- Rides on a lift's carriage and darkens three fixed slot sensors, which report both ends of travel and the home zone.
- Seat: a vertical face 53 mm tall and 10 mm deep, with M3 threads 22 mm above and below its middle, 5 mm from its rear edge. Datum: the middle of that rear edge.
- Slots: 5 mm wide, centred 1.5 mm outside the seat's plane. They open to the front, 13.5 mm behind the datum, and end 22.5 mm behind it.
- With the carriage on its lower stop, the beams lie 16 mm below the datum (lower limit), 285.5 mm above (home) and 378.5 mm above (upper limit). Travel is 300 mm.
- Each limit must darken about 4 mm before its stop; home stays dark for about the last 100 mm of rise.
- A grease nipple, 20 mm above and 8.5 mm behind the datum, must be reached through the part.
- 60 a year; no load.

One vane can serve all three sensors if its two ends are placed for the limits. It reaches 20 mm below the datum, 4 mm past the lower beam when the carriage is on its stop. It reaches 83 mm above: at the upper stop that is 300 + 83 - 378.5 = 4.5 mm past the upper beam. The same 103 mm darken the home sensor from 285.5 - 83 = 202.5 mm of rise, and still cover it at the top.

- **Thickness:** 3 mm, so the vane runs in the middle of the 5 mm slots with 1 mm free on each side.
- **Depth:** the vane ends 21 mm behind the datum. It dips 7.5 mm into the slots and stays 1.5 mm off their floor.
- **Grease window:** a 7 mm hole in front of the nipple. It ends 1.5 mm before the slots begin, so it lets no light through to a sensor.

The flag is flat, so it is laser-cut from sheet. Stainless 304 keeps the free end stiff and needs no coating.

The part in CadQuery (millimetres):

```python
"""Flag. Its vane darkens a limit sensor 4 before each stop, and the home sensor over the last 97 of the rise.

The origin is the datum, in the seat's plane. The part is drawn lying down: -X is up, +Z is to the front, and -Y points away from the seat.
So the names rear and front stand for the seat's upper and lower ends, and low and high for the vane's rear and front edges.
"""

import cadquery as cq

CLEARANCE = {2.5: 2.9, 3: 3.4, 4: 4.5, 5: 5.5, 6: 6.6}
SHEET_CORNER = 1
TABLE_T = 10
TABLE_Z = 26
GUIDES_X = (-38, -2)
NIPPLE_Z = 17.5
GUIDE_NIPPLE = [(sum(GUIDES_X) / 2, NIPPLE_Z)]
FLAG_SCREWS = [(x, TABLE_T / 2) for x in (-22, 22)]
FLAG_T = 3
FLAG_L = 53
VANE_X, VANE_Z = (-83, 20), (-21, -6)
FLAG_WINDOW, FLAG_WINDOW_D = [(x, z - TABLE_Z) for x, z in GUIDE_NIPPLE], 7  # for the grease gun's nozzle


def about(width):
    return -width / 2, width / 2


def flag_plate(thick, *vane, window=None):
    """A plate on the seat, with the corners of a vane behind it."""
    rear, front = about(FLAG_L)
    part = (
        cq.Workplane("XZ")
        .polyline([*vane, (front, 0), (front, TABLE_T), (rear, TABLE_T)])
        .close()
        .extrude(thick)
        .edges("|Y")
        .fillet(SHEET_CORNER)
        .pushPoints(FLAG_SCREWS)
        .circle(CLEARANCE[3] / 2)
        .cutThruAll()
    )
    if window:
        part = part.pushPoints(window).circle(FLAG_WINDOW_D / 2).cutThruAll()
    return part


(tip, heel), (low, high) = VANE_X, VANE_Z

result = flag_plate(FLAG_T, (-FLAG_L / 2, high), (tip, high), (tip, low), (heel, low), (heel, high), window=FLAG_WINDOW)
```
